- Job: the moving blade of a hand-lever shear. It swings past a straight fixed edge and cuts mild steel sheet up to 2 mm, which takes 480 J a metre.
- Datum: the arm's pivot; u runs out along the arm, v up, mm.
- Fixed edge: 52 below the pivot. The cut runs from u 110 to 1110. The arm ends its swing 0.5 degrees above level.
- Arm: a flat face 12.1 behind the plane of the fixed edge; the blade gap must be 0.1. M12 threads at (120,−47.6), (300,−55.2), (500,−58.0), (700,−54.9), (900,−45.9), (1080,−32.6).
- Backing strip: bears on the blade's back along an arc of radius 6740, lowest at (495,−38).
- Blade force: no more than 5.5 kN on 2 mm sheet beyond the first 200 of the cut.
- Nothing may stand out of the cutting face.
- 300 a year, and spares.

The force limit sets the edge's shape. 480 N / tan(angle) stays under 5.5 kN only above 5 degrees. A straight edge at v −98 would close to 2.4 degrees at u 1110 and need 11.5 kN. An arc of radius 6800, lowest at u 495 and v −98, holds 5.2 to 6.5 degrees from u 300 outward.

The arc shares its centre with the backing strip, so the blade is a band 60 high all along. It is 12 thick, which leaves the 0.1 gap, and 1040 long, from u 80 to 1120, to cover both ends of the cut.

D2 holds an edge and moves little in hardening. The blade is milled soft, hardened, then ground on both faces and, swung about the arc's centre, on the bevel. A 9 degree bevel leaves a strong wedge of 81 degrees. Six countersinks let the M12 heads lie 0.3 under the face.

The part in FreeCAD (millimetres):

```python
"""Upper blade. Origin: on the pivot's axis, in the face that passes the lower blade."""

from math import radians, sqrt, tan

import FreeCAD as App
import Part
from FreeCAD import Vector

BLADE_L, BLADE_H, BLADE_T = 1040, 60, 12
BLADE_RAKE = 9  # leaves a wedge of 81 degrees
BLADE_SCREWS = (-480, -300, -100, 100, 300, 480)  # from the blade's middle
HEAD_SINK = 0.3
EDGE_R, EDGE_U, EDGE_V = 6800, 495, -98  # the cutting edge's arc and its lowest point
BLADE_U = 600
BLADE_HEEL = BLADE_U - BLADE_L / 2
BLADE_SCREW_RISE = 40
CLEARANCE = {3: 3.4, 5: 5.5, 6: 6.6, 8: 9, 10: 11, 12: 13.5, 16: 17.5}
REAR = Vector(0, 1, 0)


def sink_radius(d):
    """At the mouth of a countersink for an ISO 10642 head, which lies HEAD_SINK under the face."""
    return 1.12 * d + HEAD_SINK


def countersink(shape, places, d, depth):
    for place in places:
        shape = shape.cut(Part.makeCylinder(CLEARANCE[d] / 2, depth, place, REAR))
        shape = shape.cut(Part.makeCone(sink_radius(d), d / 2, sink_radius(d) - d / 2, place, REAR))
    return shape


def lean(height, angle):
    """How far a face at this angle falls back over this height."""
    return height * tan(radians(angle))


def on_blade(u, rise=0):
    """The point at u on the arc that runs `rise` above the cutting edge."""
    return Vector(u, 0, EDGE_V + EDGE_R - sqrt((EDGE_R - rise) ** 2 - (u - EDGE_U) ** 2))


arc_centre = Vector(EDGE_U, 0, EDGE_V + EDGE_R)

# From just below the cutting edge to well above the blade's back
blade = Part.makeBox(BLADE_L, BLADE_T, 1 - EDGE_V, Vector(BLADE_HEEL, 0, EDGE_V - 1))
# The ground bevel of the edge
blade = blade.common(Part.makeCone(EDGE_R, EDGE_R - lean(BLADE_T, BLADE_RAKE), BLADE_T, arc_centre, REAR))
# The back, on an arc about the same centre
blade = blade.cut(Part.makeCylinder(EDGE_R - BLADE_H, BLADE_T, arc_centre, REAR))
blade = countersink(blade, [on_blade(BLADE_U + u, BLADE_SCREW_RISE) for u in BLADE_SCREWS], 12, BLADE_T)

result = blade
Part.show(result)
```
